- Closes a drive face that has no motor on it, and keeps fingers and dust from the turning shaft.
- Recess in the face: 48 mm in diameter and 4 deep. Its mouth is widened to 51 for the first 1 mm. At the floor is an undercut, 49.2 in diameter and 1.3 wide.
- The shaft ends 6.5 below the face.
- The face may lie against another machine part, so nothing may stand proud.
- A buyer who moves the motor removes it with a flat blade, from whichever side can be reached, and uses it again.
- No load but a push of the hand; 4,500 a year.

A moulded polypropylene disc is cheap at this number and bends without cracking when it is prised out.

The rim is 50 in diameter and leaves 0.5 all round for a blade. It is 0.8 thick, so the top lies 0.2 below the face: a rim of 1, just the depth of the widened mouth, would have nothing in hand for tolerances. The radius under it is 0.2, because the sharp edge of the recess is only 0.2 from the skirt: a radius of 0.35 would ride on that edge and lift the cap by about 0.03. Below it a skirt of 47.6 centres the cap in the recess. It reaches 3.8 below the face, so the rim seats before the skirt touches the floor, and it stays well clear of the shaft.

Two lugs on the skirt, each 10 wide, reach 48.9 in diameter and catch 0.45 behind the wall of the recess. They slope at about 45 degrees both ways: the lower slope lets the cap push in, the upper one lets it out. As both lugs are alike, it can be lifted at either. The rim lies flat on its ledge, and a plain one would give a blade no edge to get under, so there is a notch in the rim above each lug, 8 wide, cut back by 0.4 at the top, sloping inward from there at 45 degrees until it is 0.7 deep, and then going straight down, so that 0.3 of the rim still lies on the ledge and shuts out dust. A blade 0.5 thick slips under and levers on the housing. Disc and skirt are both 1.3 thick, so they shrink evenly, and two slides in the mould form the lugs and the notches.

CAD program (CadQuery, mm):

```python
"""Cap."""

import cadquery as cq

PILOT_DEPTH = 4
RIM_DEPTH = 1
CAP_D, CAP_T = 50, 1.3
CAP_SINK = 0.2  # the top lies this far below the drive face, which is z = 0
CAP_SKIRT_D, CAP_SKIRT_H, CAP_R = 47.6, 3.8, 0.35
RIM_R = 0.2  # under the rim: clears the sharp edge of the recess
LUG_D, LUG_W, LUG_Z = 48.9, 10, -3.2  # two lugs, ramped at 45 degrees both ways
PRISE_W, PRISE_LIP, PRISE_DEPTH = 8, 0.4, 0.7  # notch above each lug: cut back at the top, and deeper below for a blade

skirt, inner, lug = CAP_SKIRT_D / 2, CAP_SKIRT_D / 2 - CAP_T, LUG_D / 2
root, tip = LUG_Z + lug - skirt, -CAP_SKIRT_H
under = -CAP_SINK - CAP_T
bite, lip = CAP_D / 2 - PRISE_DEPTH, CAP_D / 2 - PRISE_LIP + CAP_SINK  # foot of the notch's 45 degree slope, and where that slope would reach z = 0
notch = [(lip, 0), (bite, bite - lip), (bite, -2 * RIM_DEPTH), (CAP_D, -2 * RIM_DEPTH), (CAP_D, 0)]

# the lugs: either lets go when the rim is prised
lugs = (
    cq.Workplane("XZ")
    .polyline([(inner, root), (inner, tip), (skirt, tip), (lug, LUG_Z), (skirt, root)])
    .close()
    .revolve(360, (0, 0), (0, 1))
    .intersect(cq.Workplane("XY").box(CAP_D, LUG_W, 2 * PILOT_DEPTH))
)

section = (
    cq.Workplane("XZ")
    .moveTo(0, -CAP_SINK)
    .lineTo(0, under)
    .lineTo(inner - CAP_R, under)
    .tangentArcPoint((inner, under - CAP_R), relative=False)
    .lineTo(inner, tip)
    .lineTo(skirt, tip)
    .lineTo(skirt, -RIM_DEPTH - RIM_R)
    .tangentArcPoint((skirt + RIM_R, -RIM_DEPTH), relative=False)
    .lineTo(CAP_D / 2, -RIM_DEPTH)
    .lineTo(CAP_D / 2, -CAP_SINK)
    .close()
)
cap = section.revolve(360, (0, 0), (0, 1)).union(lugs)

# the notches
prise = cq.Workplane("XZ").polyline(notch).close().extrude(PRISE_W / 2, both=True)
cap = cap.cut(prise).cut(prise.mirror("YZ"))

result = cap
```
